The free end of a ball screw runs inside a hollow push rod and must not whip against it. Design the ring that steadies it.

The screw is 16 mm across and ends in a 10 mm journal, 8 long. A 17 mm washer, screwed to the journal's end, keeps the ring on. The rod's bore is 28 mm, plain drawn steel. The rod slides over the ring at up to 250 mm/s and doesn't turn, while the screw turns at 3,000 rpm. Ahead of the ring the rod is closed, so air has to pass the ring as the rod moves.

Only the screw's own weight and slight whirl load it. It can't be reached for greasing once the actuator is built. 500 a year.

With no regreasing, the ring should be a plastic that slides on steel by itself: acetal, turned from rod.

It can slip either on the journal or in the rod. At 3,000 rpm the 10 mm journal rubs at 1.6 m/s, the 28 mm bore at over 4. So the ring floats on the journal, with a 10.2 bore, and is free to stand still in the rod. It is 7.8 long on the 8 mm journal, so the washer doesn't pinch it.

The outside is 27.6, which leaves 0.2 mm a side in the rod. With the play on the journal, the screw's end can move 0.3 mm off centre.

Four 3 mm vents on a 21 mm circle let the air through. Their inner edges lie 9 mm from the axis, so neither the 16 mm screw nor the 17 mm washer covers them. Chamfers of 0.5 help it into the rod.

CAD program (CadQuery, mm):

```python
"""Tip guide."""

import cadquery as cq

LEAD_IN = 0.5
TIP_D = 10
TIP_L = 8
TIP_GUIDE_D = 27.6
TIP_GUIDE_PLAY = 0.2
TIP_VENT_D = 3
TIP_VENT_PCD = 21

guide = (
    cq.Workplane("XY")
    .circle(TIP_GUIDE_D / 2)
    .circle((TIP_D + TIP_GUIDE_PLAY) / 2)
    .extrude(TIP_L - TIP_GUIDE_PLAY)
    .edges("%CIRCLE")
    .chamfer(LEAD_IN)
    .faces(">Z")
    .workplane(origin=(0, 0, 0))
    .polarArray(TIP_VENT_PCD / 2, 45, 360, 4)
    .hole(TIP_VENT_D)
)

result = guide
```
